Six drawer slides hang on this inner wall of a mobile cabinet, hidden behind an outer skin. Lengths count from the drawer faces, heights from the base. The slides take 4 mm rivets at 84 and 404 mm, at heights of 118, 238, 358, 478, 588 and 657 mm. A push latch takes 3 mm rivets at 237 and 273 mm, 685.5 mm up. The wall's drawer face lies 20 mm inside the skin's outer surface. The skin's front flange ends at 19.8 mm and its rear flange starts at 499.2 mm; both are 0.8 mm thick, like the skin. The body is 699 mm high. An open drawer puts 125 N on a slide, 144.5 mm ahead of the faces. The hollow behind must be rinsed and protected from rust after the body is joined. Build rate: 600 a year, one in each.

An open drawer levers on its two rivets, 320 mm apart. The front one takes 125 x 548.5 / 320 = 214 N, which in 1 mm sheet on a 4 mm rivet is 54 MPa in bearing. So 1 mm galvanised steel is enough, laser cut and folded, with zinc for the surfaces that powder won't reach.

Front and rear edges fold 18.4 mm toward the skin. They lie against its flanges and stiffen the wall.

A window of 280 x 615 mm lets rinse and powder into the hollow. It sits between the rivet columns, 20 mm from each hole centre, so the five lower slides bridge it and all rivets stay in full sheet. Its corners have a 20 mm radius. It ends 64 mm below the top, which leaves metal for the latch.

Holes are 4.2 mm for the slides and 3.2 mm for the latch.

CAD program (CadQuery, mm):

```python
"""Left wall. In the solid, x counts from the drawer faces and z from mid-height, 349.5 mm above the base.

SLIDE_Z, RUNNER_Z and the heights they come from count from the floor, 95 mm below the base.
"""

import cadquery as cq

DEPTH = 500
THIN = 0.8
SHEET = 1
RIVET_HOLE = 4.2
SMALL_HOLE = 3.2
FRONTS, FRONT_T, GAP = (60, 107, 107, 117, 117, 170), 18, 3
BOX_LIFTS = (2, *[4] * 5)
CASTER_H, BASE_H = 75, 20
WALL = 20
WINDOW = (280, 615)
WINDOW_UP = 20
BODY_X = FRONT_T + 1
BODY_H = sum(FRONTS) + 7 * GAP
DECK = CASTER_H + BASE_H
MIDDLE, TOP = DECK + BODY_H / 2, DECK + BODY_H
FRONT_Z = [TOP - sum(FRONTS[:k]) - k * GAP for k in range(1, 7)]
BOX_Z = [z + lift for z, lift in zip(FRONT_Z, BOX_LIFTS)]
SLIDE_X = 52
WALL_HOLES = (32, 352)
SLIDE_UP = (19, *[58] * 4, 111)
SLIDE_Z = [z + up for z, up in zip(BOX_Z, SLIDE_UP)]
FACE_X = 255
TRAY_H = 17
LATCH_HOLES = (-18, 18)
TRAY_Z = TOP - GAP - 2 * SHEET - TRAY_H
RUNNER_Z = TRAY_Z + TRAY_H / 2


def pierce(piece, plane, d, points):
    """Through holes in the piece that is being built."""
    return piece.copyWorkplane(cq.Workplane(plane)).pushPoints(points).hole(d)


def inner_wall():
    front, rear, legs = BODY_X + THIN, DEPTH - THIN, WALL - 2 * THIN
    inside = (
        cq.Workplane("XY", origin=(front + SHEET, SHEET, 0))
        .box(rear - front - 2 * SHEET, legs, BODY_H, centered=(False, False, True))
        .edges("|Z and <Y")
        .fillet(SHEET)
    )
    wall = (
        cq.Workplane("XY", origin=(front, 0, 0))
        .box(rear - front, legs, BODY_H, centered=(False, False, True))
        .edges("|Z and <Y")
        .fillet(2 * SHEET)
        .cut(inside)
    )
    wall = pierce(wall, "XZ", RIVET_HOLE, [(SLIDE_X + x, z - MIDDLE) for x in WALL_HOLES for z in SLIDE_Z])
    window = (
        cq.Workplane("XY", origin=(SLIDE_X + sum(WALL_HOLES) / 2, 0, WINDOW_UP - BODY_H / 2))
        .box(WINDOW[0], SHEET, WINDOW[1], centered=(True, False, False))
        .edges("|Y")
        .fillet(WALL)
    )
    return wall.cut(window)


wall = pierce(inner_wall(), "XZ", SMALL_HOLE, [(FACE_X + x, RUNNER_Z - MIDDLE) for x in LATCH_HOLES])

result = wall
```
